A rocking wheel pair on a tracked robot ends its swing on rubber stops. This piece holds one stop out from the side of a rocker plate. 2,400 a year.

Datum is the stop's axis and its seat.

- The stop is 40 mm across and 15 mm high, with an M8 stud 10 mm long. It needs a flat seat under its whole face.
- The rocker's side face is 21 mm from the stop's axis. It reaches from 6 mm above the seat to 18 mm below it, and at least 20 mm to either side of the axis. The piece is welded there.

Worst load is 4,200 N straight down on the seat, when the laden robot stands on its last wheels. It works in mud, and a worn stop must unscrew.

This is a short cantilever: 4,200 N at 21 mm from the weld is 88,000 N mm. A plate 40 mm wide and 12 mm thick has a section modulus of 960 mm³, so the root sees 92 MPa. S355 leaves a wide margin for blows.

The 12 mm also holds the stop's 10 mm stud in a tapped hole, so no nut is needed underneath and a worn stop unscrews from above. It leaves 6 mm of rocker face above and below. Below, that takes a fillet weld. Above, it does not: the stop's edge is only 1 mm from the rocker, so a fillet there would lie under the stop and spoil its flat seat. So the top of the welded edge has a 6 mm bevel at 45°, which is filled with weld and dressed flush with the seat. From the middle of that weld to the underside is 9 mm, so it carries 9,800 N on 40 x 6 mm, or 41 MPa.

The outline is 41 x 40 mm: as wide as the stop, and reaching from the rocker's face to the stop's far edge. The two free corners are rounded to 10 mm; the two at the welded edge stay square. It is laser-cut from plate, bevelled along the top of the welded edge, then drilled and tapped M8.

The part in CadQuery (millimetres):

```python
"""Stop pad. Tapped M8 for a bump stop, which sits on z = 0; the edge at x = 21 is welded to the rocker"""

import cadquery as cq

PLATE = 12
PIVOT_U = 111
ROCKER_U = 78
BUFFER_D = 40
BEVEL = 6

half = BUFFER_D / 2
pad = (
    cq.Workplane("XY", origin=(-half, 0, -PLATE))
    .box(PIVOT_U - ROCKER_U - PLATE + half, BUFFER_D, PLATE, centered=(False, True, False))
    .edges("|Z and <X")
    .fillet(10)
    .faces(">Z")
    .workplane(origin=(0, 0, 0))
    .hole(8)
)
# Filled with weld and dressed flush, so that the stop still sits flat
pad = pad.edges(">X and >Z").chamfer(BEVEL)

result = pad
```
